This is the lower half of a pool cleaner's dry compartment, for 2 m of water. Datum: the lid's flange face on the motor's axis; depths go down.

- Lid: spigot 112.6 mm in diameter, 7 deep, with an O-ring 112 × 3; six screw pilots (3.5 screws) on a 132 circle, the first 30 degrees from +X.
- Motor, 42 across, hangs to 59 deep.
- Battery, 55 × 19 × 68, centred at (0, 35); the lid presses it down with its foot 64 deep.
- Switch at (35, 0): M19 barrel.
- Four 3 mm contact pins at (−37, ±4) and (±14, −38), each with a 6.4 collar outside, an O-ring 3 × 1.5 under it and a nut inside, 5 mm from the collar's seat.
- Charging plug over the first two: 17 × 9, one end round, one square.
- A rubber plug shuts that socket between charges. Its tether has an eye of 6.7 bore, held at (−37, −22) by a 2.9 screw with a washer that seats 76.7 deep.
- Outside: a filter ring of 110.4 bore, top 17 deep. A 4 mm foam ring on it must be pressed to 2.8.

The pool floor is 88 deep. 30,000 a year.

Water at 2 m presses with 0.02 MPa, so stiffness and tight seals matter most. Glass-filled PP is stiff and stands pool water, and injection moulding makes all the seats in one shot. The floor is 3 mm thick. As a plain clamped disc it sees 0.75 × 0.02 × 51² / 3² = 4.3 MPa at its edge, which leaves room for what the holes add.

The lid's O-ring lies in a step at the mouth that leaves it 2.35 mm, a squeeze of 22% sideways. The mould parts at the flange's face, so no seam crosses that bore. Six lugs take the screws.

Below the flange a shoulder, 14.2 deep, presses the foam ring to 2.8 mm. Under it the body is at most 109.1 across and passes the filter ring. Ribs 22 mm tall cradle the battery. Each pin has a boss, a 3.2 mm hole and a gland 5.4 wide and 2 deep. Round the charging pins stands a shroud, 8 deep, keyed to the plug.

CAD program (FreeCAD, mm):

```python
"""Drive housing. Z points up from the pool floor, on the motor's axis: the lid's flange face is at z = 88, so a depth d lies at z = 88 - d."""

import math
import FreeCAD as App
import Part
from FreeCAD import Vector

DRAFT = 1.0
DEEP_DRAFT = 0.6  # on ribs, bores and tall thin walls
PILOT = 2.3
BOSS = 6.5
BIG_CLEAR = 4.0
TRAY_Z = (12, 68)
FILTER_T = 3
GASKET = (108, 117, 4)
HOUSING_Z, HOUSING_R, HOUSING_WALL = (21, 88), 54, 3
FLANGE_R, FLANGE_T = 61.7, 4.4
GROOVE = (4.2, 2.35)
SPIGOT_R = 56.3
SPIGOT_PLAY = 0.3
LID_SCREW_R, LID_SCREWS = 66, 6
BATTERY, BATTERY_Y = (55, 19, 68), 35
FOAM_SQUEEZE = 1.2
BUTTON_X = 35
BUTTON_BARREL = 19
PORT_X, PORT_PITCH, PORT_Z, TETHER_Y, TETHER_Z = -37, 8, 13, 22, 11.3
PROBE = (14, -38)
PIN_D = 3
PIN_SEAT_Z = 26
PIN_GLAND = (5.4, 2)
UP = Vector(0, 0, 1)


def slope(degrees):
    return math.tan(math.radians(degrees))


def polar(r, degrees):
    return r * math.cos(math.radians(degrees)), r * math.sin(math.radians(degrees))


LID_HOLES = [polar(LID_SCREW_R, 30 + k * 360 / LID_SCREWS) for k in range(LID_SCREWS)]
PORT_PINS = [(PORT_X, s * PORT_PITCH / 2) for s in (1, -1)]
PROBE_PINS = [(s * PROBE[0], PROBE[1]) for s in (1, -1)]
SHOULDER_Z = TRAY_Z[1] + FILTER_T + GASKET[2] - FOAM_SQUEEZE


def peg(x, y, d, z0, z1, draft=DRAFT):
    base, axis, height = Vector(x, y, z0), Vector(0, 0, 1 if z1 > z0 else -1), abs(z1 - z0)
    if not draft:
        return Part.makeCylinder(d / 2, height, base, axis)
    return Part.makeCone(d / 2, d / 2 - height * slope(draft), height, base, axis)


def pilot(x, y, z0, z1, d=PILOT):
    """The hole for a thread-forming screw: it has its size half way along the thread."""
    return peg(x, y, d + 0.1, z0, z1, DEEP_DRAFT)


def rectangle(x0, x1, y0, y1, z, r=0):
    """A rectangular wire at height z, with corners of radius r."""
    if not r:
        return Part.makePolygon([Vector(x, y, z) for x, y in ((x0, y0), (x1, y0), (x1, y1), (x0, y1), (x0, y0))])
    corners = []
    for x, y, start in ((x0 + r, y0 + r, 180), (x1 - r, y0 + r, 270), (x1 - r, y1 - r, 0), (x0 + r, y1 - r, 90)):
        corners.append([Vector(x, y, z) + Vector(*polar(r, start + turn), 0) for turn in (0, 45, 90)])
    edges = []
    for k, corner in enumerate(corners):
        edges.append(Part.LineSegment(corners[k - 1][2], corner[0]).toShape())
        edges.append(Part.Arc(*corner).toShape())
    return Part.Wire(edges)


def block(x0, x1, y0, y1, z0, z1, draft=DRAFT, r=0):
    (x0, x1), (y0, y1), lean = sorted((x0, x1)), sorted((y0, y1)), abs(z1 - z0) * slope(draft)
    wires = []
    for z, less in ((z0, 0), (z1, lean)):
        wires.append(rectangle(x0 + less, x1 - less, y0 + less, y1 - less, z, r - less if r else 0))
    return Part.makeLoft(wires, True, True)


def tapered(plan, z0, z1, draft=DRAFT):
    """A loft from plan(0) to plan(less), for outlines that are drawn with their own inset."""
    return Part.makeLoft([plan(less).translated(Vector(0, 0, z)) for z, less in ((z0, 0), (z1, abs(z1 - z0) * slope(draft)))], True, True)


def turned(points, rounds=()):
    """A section of (r, z) points turned about Z; rounds are (index of a point, radius)."""
    corners, rounds = [Vector(r, 0, z) for r, z in points], dict(rounds)
    edges, start = [], corners[0]
    for k in range(1, len(corners)):
        corner = corners[k]
        if k in rounds:
            radius = rounds[k]
            back = (corners[k - 1] - corner).normalize()
            ahead = (corners[k + 1] - corner).normalize()
            half = back.getAngle(ahead) / 2
            reach = radius / math.tan(half)
            middle = corner + (back + ahead).normalize() * (radius / math.sin(half) - radius)
            edges.append(Part.LineSegment(start, corner + back * reach).toShape())
            edges.append(Part.Arc(corner + back * reach, middle, corner + ahead * reach).toShape())
            start = corner + ahead * reach
        else:
            edges.append(Part.LineSegment(start, corner).toShape())
            start = corner
    edges.append(Part.LineSegment(start, corners[0]).toShape())
    return Part.Face(Part.Wire(edges)).revolve(Vector(0, 0, 0), UP, 360)


INNER_FLOOR = HOUSING_Z[0] + HOUSING_WALL
GROOVE_R = SPIGOT_R + GROOVE[1]
PINS = PORT_PINS + PROBE_PINS


def port_plan(grow=0):
    """The charging socket: one end round and one square, so that the plug goes in one way."""
    r, reach = 4.5 + grow, PORT_PITCH / 2
    right, left = Vector(PORT_X + r, reach, 0), Vector(PORT_X - r, reach, 0)
    sides = Part.makePolygon([right, Vector(PORT_X + r, -reach - r, 0), Vector(PORT_X - r, -reach - r, 0), left])
    arc = Part.Arc(left, Vector(PORT_X, reach + r, 0), right).toShape()
    return Part.Wire(sides.Edges + [arc])


(bottom, top), r, wall, guide = HOUSING_Z, HOUSING_R, HOUSING_WALL, SPIGOT_R + SPIGOT_PLAY
lean, under, ledge, (long, thick, _) = (SHOULDER_Z - bottom) * slope(DEEP_DRAFT), top - FLANGE_T, top - GROOVE[0], BATTERY
outside = [(r, bottom), (r + lean, SHOULDER_Z), (guide + wall - 0.1, SHOULDER_Z), (guide + wall, ledge - wall), (FLANGE_R - 0.1, ledge - wall), (FLANGE_R, top)]
mouth = [(GROOVE_R + 0.4, top), (GROOVE_R + 0.02, top - 1), (GROOVE_R - 0.02, ledge), (guide + 0.08, ledge), (guide, SHOULDER_Z + wall)]
housing = turned([(0, bottom), *outside, *mouth, (r + lean - wall, SHOULDER_Z + wall), (r - wall, INNER_FLOOR), (0, INNER_FLOOR)], [(1, 4.5), (13, 1.5)])
housing = housing.rotated(Vector(0, 0, 0), UP, 76)  # the seam runs into a rib of the cradle

lug = block(GROOVE_R + 1, LID_SCREW_R + 4.6, -4.6, 4.6, top, under, r=4)
added = [lug.rotated(Vector(0, 0, 0), UP, 30 + k * 360 / LID_SCREWS) for k in range(LID_SCREWS)]
for side in (1, -1):  # the battery's cradle
    end, front, back = side * (long / 2 + 0.2), BATTERY_Y - thick / 2 - 0.2, BATTERY_Y + thick / 2 + 0.2
    added.append(block(end, end + side * 2.3, BATTERY_Y - 6, BATTERY_Y + 2, INNER_FLOOR, INNER_FLOOR + 22, DEEP_DRAFT))
    added.append(block(side * 13, side * 23, front - 2.3, front, INNER_FLOOR, INNER_FLOOR + 22, DEEP_DRAFT))
    added.append(block(side * 11, side * 13.2, back, r - 2.8, INNER_FLOOR, INNER_FLOOR + 22, DEEP_DRAFT))
for x, y in PINS:  # the seams of the socket's two bosses lie where the bosses overlap
    boss = peg(x, y, PIN_GLAND[0] + 3.6, INNER_FLOOR, PIN_SEAT_Z)
    added.append(boss.rotated(Vector(x, y, 0), UP, -90 if y > 0 else 90))
added += [tapered(lambda less: port_plan(1.9 - less), bottom, PORT_Z), peg(PORT_X, -TETHER_Y, BOSS, bottom, TETHER_Z)]
housing = housing.fuse(added).removeSplitter()

housing = housing.cut(tapered(lambda less: port_plan(-less), PORT_Z, bottom))
housing = housing.cut([peg(x, y, d, bottom, z, 0) for x, y in PINS for d, z in ((PIN_GLAND[0], bottom + PIN_GLAND[1]), (PIN_D + 0.2, PIN_SEAT_Z))])
holes = [peg(x, y, BIG_CLEAR, top, under - 1) for x, y in LID_HOLES]
housing = housing.cut([*holes, peg(BUTTON_X, 0, BUTTON_BARREL + 0.2, bottom - 1, INNER_FLOOR + 1, 0), pilot(PORT_X, -TETHER_Y, TETHER_Z, bottom + 0.5)])

result = housing.removeSplitter()
Part.show(result)
```
